Design the lower half of the satellite antenna's head on a camera drone. It holds the receiver level, with a free view of the sky.

Take the centre of the joint with the upper dome as datum: z up, y aft, x to port. The dome is 44 mm across and closes on z = 0. The receiver is 18 × 18 × 4.4 mm, weighs 6 g, and stands with its underside at z = -3; the dome has room for its upper part. A 2.5 mm round steel mast comes up from below, leaning 28° aft, and ends at (0, 0, -4). The receiver's 2 mm lead goes down at x = 3.8.

The load is the head's own weight and the air in flight. The head is seen from all sides, and matches the grey body. We build 120 a year.

The awkward feature is the mast's slanting blind bore. Sintered in PA12 it comes out with the part, with no angled drilling jig, and the grey paint then matches the body.

The dish is round, 44 mm at the rim to meet the dome. A square pocket of 18.6 mm, 3 mm deep, leaves the receiver 0.3 mm on each side. Under the pocket the floor is at least 1.5 mm thick, except over the end of the mast's bore, where 0.4 mm remains. The underside slopes up to a 0.9 mm rim, so the edge looks thin.

A short stem reaches down to z = -9. It gives the mast about 5.7 mm of bore along its axis, 2.6 mm in diameter, which leaves a film for glue once a 2.6 mm drill has been turned down it by hand: sintering can leave so small a bore a tenth or two tight, and the bore itself guides the drill. A 2.4 mm hole beside it takes the lead. The stem stays 12 mm across from z = -5 down to z = -9, to hold both: a stem that narrows to 9 mm would let the lead's hole break out of its side over the last 1.3 mm, and leave the mast's bore a lip of only 0.4 mm at the front of its mouth. At 12 mm, 1 mm remains outside the lead's hole and 1.9 mm at the lip.

CAD program (CadQuery, mm):

```python
"""Antenna dish."""

import math

import cadquery as cq

MAST_LEAN, MAST_D, DOME_D = 28, 2.5, 44
DISH_WAY = (3.8, 0)

lean = math.radians(MAST_LEAN)
mast_end = cq.Plane(origin=(0, 0, -4), xDir=(1, 0, 0), normal=(0, -math.sin(lean), -math.cos(lean)))
mast_bore = cq.Workplane(mast_end).circle((MAST_D + 0.1) / 2).extrude(15)

dish = (
    cq.Workplane("XZ")
    # the stem keeps its width, to hold both bores
    .polyline([(0, -9), (6, -9), (6, -5), (14, -4.5), (DOME_D / 2, -0.9), (DOME_D / 2, 0), (0, 0)])
    .close()
    .revolve(360, (0, 0, 0), (0, 1, 0))
    .copyWorkplane(cq.Workplane("XY"))
    .rect(18.6, 18.6)
    .cutBlind(-3)
    .cut(mast_bore)
    .copyWorkplane(cq.Workplane("XY"))
    .pushPoints([DISH_WAY])
    .hole(2.4, 12)
)

result = dish
```
